Customers bolt their loads under a cargo drone, and this piece is the face that they bolt to. Measure from its centre.
- Loads come up from below on four M5 screws at (±75, ±75) mm. Their threads belong to this piece, and must survive weekly changes.
- It hangs from four M5 screws at (±95, ±95) mm, put in from below.
- The underside must be flat, with nothing standing out.
- The body is 5 mm above the top face.
- The landing gear's clamps limit it to ±149 mm in y.
- The load is 8 kg, and pulls with up to 150 N in a full climb.
- 100 a year, used outdoors.

Only eight points matter here, so the plate is a frame round an empty middle: a 158 mm square with bars 8 mm wide. A 20 mm wide ear runs out from each corner to the hanging screw.

Thickness follows from those ears. Each corner takes 37.5 N over the 28.3 mm between load screw and hanging screw, or 1.06 N m. At the countersunk hole, where this moment is greatest, the section modulus is about 29 mm³, which gives 37 MPa. 6061-T6 carries that easily. The 4 mm also holds a countersink 2.85 mm deep, so the hanging screws' heads lie flush and the load seats flat.

The load's threads are steel nuts pressed into 6.4 mm holes from above. They outlast threads cut in aluminium, and stand 2 mm high in the 5 mm gap. The outline is laser-cut. The hanging holes are drilled and countersunk in a jig, then the plate is anodised.

CAD program (FreeCAD, mm):

```python
"""Payload plate."""

import math
import FreeCAD as App
import Part
from FreeCAD import Vector

CLEAR = {3: 3.4, 4: 4.5, 5: 5.5, 6: 6.6}
LOAD_POST_XY = 95
PAYLOAD_SQUARE = 150
PAYLOAD_T = 4
PAYLOAD_BAR = 8
PAYLOAD_EAR = 20
SUNK_HEAD = 11.2  # ISO 10642 M5: the heads lie flush, and the load seats flat on the plate
CLINCH = {3: (6.3, 1.5, 4.2), 4: (7.9, 2, 5.4), 5: (8.7, 2, 6.4)}  # body, height, hole
SIGNS = (1, -1)


def corners(x, y):
    return [(s * x, t * y) for s in SIGNS for t in SIGNS]


def square(side):
    return Part.makeBox(side, side, PAYLOAD_T, Vector(-side / 2, -side / 2, 0))


def ear(angle):
    """A slot along the diagonal, from the frame's corner out to the load post."""
    r = PAYLOAD_EAR / 2
    near = math.sqrt(2) * PAYLOAD_SQUARE / 2
    far = math.sqrt(2) * LOAD_POST_XY
    wire = Part.Wire([
        Part.LineSegment(Vector(near, -r, 0), Vector(far, -r, 0)).toShape(),
        Part.Arc(Vector(far, -r, 0), Vector(far + r, 0, 0), Vector(far, r, 0)).toShape(),
        Part.LineSegment(Vector(far, r, 0), Vector(near, r, 0)).toShape(),
        Part.Arc(Vector(near, r, 0), Vector(near - r, 0, 0), Vector(near, -r, 0)).toShape(),
    ])
    slot = Part.Face(wire).extrude(Vector(0, 0, PAYLOAD_T))
    slot.rotate(Vector(0, 0, 0), Vector(0, 0, 1), angle)
    return slot


LOAD_POSTS = corners(LOAD_POST_XY, LOAD_POST_XY)

plate = square(PAYLOAD_SQUARE + PAYLOAD_BAR)
plate = plate.multiFuse([ear(angle) for angle in (45, 135, 225, 315)]).removeSplitter()

window = square(PAYLOAD_SQUARE - PAYLOAD_BAR)
uprights = [e for e in window.Edges if e.BoundBox.ZLength > PAYLOAD_T / 2]
plate = plate.cut(window.makeFillet(20, uprights))

for x, y in corners(PAYLOAD_SQUARE / 2, PAYLOAD_SQUARE / 2):
    plate = plate.cut(Part.makeCylinder(CLINCH[5][2] / 2, PAYLOAD_T, Vector(x, y, 0)))

sink_depth = (SUNK_HEAD - CLEAR[5]) / 2  # 90 degree head
for x, y in LOAD_POSTS:
    plate = plate.cut(Part.makeCylinder(CLEAR[5] / 2, PAYLOAD_T, Vector(x, y, 0)))
    plate = plate.cut(Part.makeCone(SUNK_HEAD / 2, CLEAR[5] / 2, sink_depth, Vector(x, y, 0)))

result = plate
Part.show(result)
```
